The shaft joins a servo's last wheel to the user's horn. Zero is the wheel's upper face, z up.

- Wheel: a hole 3.6 mm deep, 8.2 mm round with two flats 6 mm apart.
- Sensor coupling: a press-in piece 6.66 x 3.4 mm, its ends rounded to 2.03 mm radius, 2.2 mm high, in the shaft's lower end, its length along the flats. Its long sides need 0.3 mm free.
- Bearing: bore 6 mm, inner ring 6.9 mm across, from z = 3.7 to 6.7. It also takes an upward pull.
- Dust lip: a fixed 6.3 mm hole up to z = 7.8.
- Horn: 25 serrations, 5.9 mm across, 4 mm deep from z = 7.8, with an M3 centre screw.
- A neighbouring gear leaves 3.5 mm radius from z = 0.6 to 3.2.

It carries 0.92 N m, and 61 N sideways at z = 10.8. Grit and damp air are normal. The shop has no hob finer than module 0.3. Make 100,000 a year.

Twenty-five serrations on 5.9 mm equal about module 0.22, finer than the shop can hob. Metal injection moulding forms them together with the flats and the lower pocket, and at this volume the tool is worth having. The material is 420 stainless steel.

The weakest section is the spline's 5.3 mm root round the M3 thread. There 0.92 N m gives about 35 MPa in torsion, which is low.

The foot is 0.02 mm oversize for its press fit, and its flats carry the torque. It holds the coupling's pocket, 6.6 x 4 mm and 2.2 mm deep. A 3 mm core above the pocket thins the section.

The neck is 6.6 mm across: wide enough to rest on the wheel beside the flats, and to push on the bearing's inner ring only. It stops 0.2 mm short of the ring for float. The journal is 5.99 mm, ground with the foot in one plunge. A 0.4 mm chamfer leads the horn on.

The part in FreeCAD (millimetres):

```python
"""Output shaft, spline up. z = 0 is the foot's lower end, 3.6 mm below the wheel's upper face; the constants ending in _Z are heights in the servo."""

import math

import FreeCAD as App
import Part
from FreeCAD import Vector

EDGE_R = 0.2
OUTPUT_WHEEL_Z = 27.9, 32.7
SLIP = 0.01
BEARING_BORE = 6
BEARING_W = 3
JOURNAL_D = BEARING_BORE - SLIP
LOW_BEARING_Z, HIGH_BEARING_Z, BEARING_FLOAT = 25.8, 36.4, 0.2
NECK_D = 6.6
RELIEF = 0.3
FOOT_D, FOOT_FLATS, FOOT_PRESS, CORE_D, SHAFT_Z = 8.2, 6, 0.02, 3, LOW_BEARING_Z + BEARING_W + RELIEF
COUPLER_L = 6.6
COUPLER_W = 4
COUPLER_H = 2.2
SPLINE_TEETH, SPLINE_D, SPLINE_ROOT, SPLINE_Z, SPLINE_CHAMFER = 25, 5.9, 5.3, (40.5, 44.5), 0.4  # 25T servo horn spline
HORN_THREAD, HORN_THREAD_L, HORN_DRILL, HORN_DRILL_L = 3, 5, 2.5, 6  # M3 horn screw
FOOT_L, SHAFT_L = OUTPUT_WHEEL_Z[1] - SHAFT_Z, SPLINE_Z[1] - SHAFT_Z
JOURNAL = HIGH_BEARING_Z - BEARING_FLOAT - SHAFT_Z, SPLINE_Z[0] - SHAFT_Z


def spline_corners():
    """The corners of the spline's serration."""
    tooth = [(SPLINE_ROOT, -0.42), (SPLINE_D, -0.1), (SPLINE_D, 0.1), (SPLINE_ROOT, 0.42)]
    corners = []
    for k in range(SPLINE_TEETH):
        for d, part in tooth:
            angle = (k + part) * 2 * math.pi / SPLINE_TEETH
            corners.append(Vector(d / 2 * math.cos(angle), d / 2 * math.sin(angle), JOURNAL[1]))
    return corners


def foot_blank(over=0):
    """The round with two flats by which the output shaft sits in its wheel; either way round, the coupler's length lies along the flats."""
    width = FOOT_FLATS + over
    flats = Part.makeBox(width, 2 * FOOT_D, FOOT_L, Vector(-width / 2, -FOOT_D, 0))
    return Part.makeCylinder((FOOT_D + over) / 2, FOOT_L).common(flats)


shaft = Part.makeCylinder(JOURNAL_D / 2, SHAFT_L - FOOT_L, Vector(0, 0, FOOT_L))
top = max(shaft.Faces, key=lambda f: f.CenterOfMass.z)
shaft = shaft.makeChamfer(SPLINE_CHAMFER, top.Edges)  # leads the horn on

corners = spline_corners()
spline_l = SHAFT_L - JOURNAL[1]
spline = Part.Face(Part.makePolygon(corners + corners[:1])).extrude(Vector(0, 0, spline_l))
serration = Part.makeCylinder(SPLINE_D, spline_l, Vector(0, 0, JOURNAL[1])).cut(spline)
shaft = shaft.cut(serration)

# the neck seats on the wheel, and takes a pull to the upper bearing
neck = Part.makeCone(NECK_D / 2 + 0.03, NECK_D / 2, JOURNAL[0] - FOOT_L, Vector(0, 0, FOOT_L))
foot = foot_blank(FOOT_PRESS)
bottom = min(foot.Faces, key=lambda f: f.CenterOfMass.z)
foot = foot.makeChamfer(EDGE_R, bottom.Edges)
shaft = shaft.multiFuse([neck, foot]).removeSplitter()

# pocket of the coupler, and the core above it
r = COUPLER_W / 2
y = COUPLER_L / 2 - r
outline = [
    Part.LineSegment(Vector(r, -y, 0), Vector(r, y, 0)),
    Part.Arc(Vector(r, y, 0), Vector(0, y + r, 0), Vector(-r, y, 0)),
    Part.LineSegment(Vector(-r, y, 0), Vector(-r, -y, 0)),
    Part.Arc(Vector(-r, -y, 0), Vector(0, -y - r, 0), Vector(r, -y, 0)),
]
pocket = Part.Face(Part.Wire([g.toShape() for g in outline])).extrude(Vector(0, 0, COUPLER_H))
core = Part.makeCone(CORE_D / 2, CORE_D / 2 - 0.1, JOURNAL[0])
shaft = shaft.cut(pocket).cut(core)

drill = Part.makeCylinder(HORN_DRILL / 2, HORN_DRILL_L, Vector(0, 0, SHAFT_L - HORN_DRILL_L))
thread = Part.makeCylinder(HORN_THREAD / 2, HORN_THREAD_L, Vector(0, 0, SHAFT_L - HORN_THREAD_L))
result = shaft.cut(drill).cut(thread)
Part.show(result)
```
